The cassette door of a wafer saw must stay shut until the blade stands still. A sprung lock bolt in the door post does this, and the door needs something for the bolt to enter.

Sideways distances count from the post's face. The bolt is 8 mm thick. Shot, its tip stands 13 mm out, the last 3 mm tapered; drawn back, it still stands 2 mm out. The door is 5 mm acrylic sheet. Its free edge is 4 mm from the post, and the bolt's axis runs 14 mm behind its inner face. A cassette rises past at 21.5 mm.

Worst case is an operator who pulls the handle with 200 N while the saw runs. The handle is 288 mm from the hinge and the bolt 315 mm, so the bolt holds 200 x 288 / 315 = 183 N. The door may hang up to 0.4 mm off its place.

Drilling the door here isn't allowed. 150 a year.

Without holes in the door the eye has to be bonded on, so I make it of acrylic too: solvent cement then joins like to like. It is routed from 8 mm sheet, because the cemented edge must be true and clean.

It stands on edge behind the door, flush with the free edge, and so fills 4 to 12 mm from the post. The shot bolt passes right through, and the drawn one clears it by 2 mm while the door is shut. The hinge pin lies level with the door's outer face, so the eye's back edge, 28 mm behind that face, swings 0.8 mm nearer the post as it passes the bolt. That leaves 1.2 mm, or 0.8 mm if the door hangs 0.4 mm off. The cassette passes 9.5 mm away.

The plate is 36 mm long and 23 mm deep, its far corners rounded to 8 mm. The hole is 9 mm wide, which gives the bolt 0.5 mm all round for a door that hangs a little off.

Behind the hole 4.5 mm remain. The bolt's taper begins inside the hole, so its full width bears on only 6 mm of that web. As a short beam, this carries (183 x 9 / 8) / (6 x 4.5² / 6) = 10 MPa, about a seventh of acrylic's strength. The cemented edge carries 183 / (36 x 8) = 0.6 MPa.

The part in build123d (millimetres):

```python
"""Lock eye. Cemented behind the door's free edge; about the lock's bolt, with the door toward +z. x = 0 is the door's free edge, 4 mm from the post's face"""

import math
from build123d import *

PANE = 5
UP = (0, 0, 1)
RIGHT = (1, 0, 0)
REAR = (0, 1, 0)
CUT = Mode.SUBTRACT


def across(axis, at):
    """The sketch plane square to an axis: y, z for "x"; x, z for "y"; x, y for "z"."""
    return {"x": Plane.YZ.offset(at), "y": Plane.XZ.offset(-at), "z": Plane.XY.offset(at)}[axis]


def outline(plane, corners):
    """A sketch through corners (u, v) or (u, v, radius)."""
    with BuildSketch(plane) as sketch:
        with BuildLine():
            Polyline(*[c[:2] for c in corners], close=True)
        make_face()
        for r in {c[2] for c in corners if len(c) > 2 and c[2]}:
            fillet([v for v in sketch.vertices() if any(c[2:] == (r,) and math.dist(c[:2], (v.X, v.Y)) < 1e-5 for c in corners)], r)
    return sketch.sketch


def raised(sketch, axis, span, mode=Mode.ADD):
    extrude(sketch, abs(span[1] - span[0]), dir={"x": RIGHT, "y": REAR, "z": UP}[axis], mode=mode)


def prism(axis, corners, span, mode=Mode.ADD):
    raised(outline(across(axis, min(span)), corners), axis, span, mode)


def rod(axis, d, span, *centres, mode=Mode.ADD):
    with BuildSketch(across(axis, min(span))) as sketch:
        with Locations(*[c[:2] for c in centres] or [(0, 0)]):
            Circle(d / 2)
    raised(sketch.sketch, axis, span, mode)


def bore(axis, d, span, *centres):
    rod(axis, d, span, *centres, mode=CUT)


LOCK_EYE = (8, 36, 23)
LOCK_DEPTH = 19
LOCK_BOLT_D = 8

(t, length, depth), door = LOCK_EYE, LOCK_DEPTH - PANE
with BuildPart() as eye:
    prism("x", [(-length / 2, door), (-length / 2, door - depth, 8), (length / 2, door - depth, 8), (length / 2, door)], (0, t))
    bore("x", LOCK_BOLT_D + 1, (0, t))

result = eye.part
```
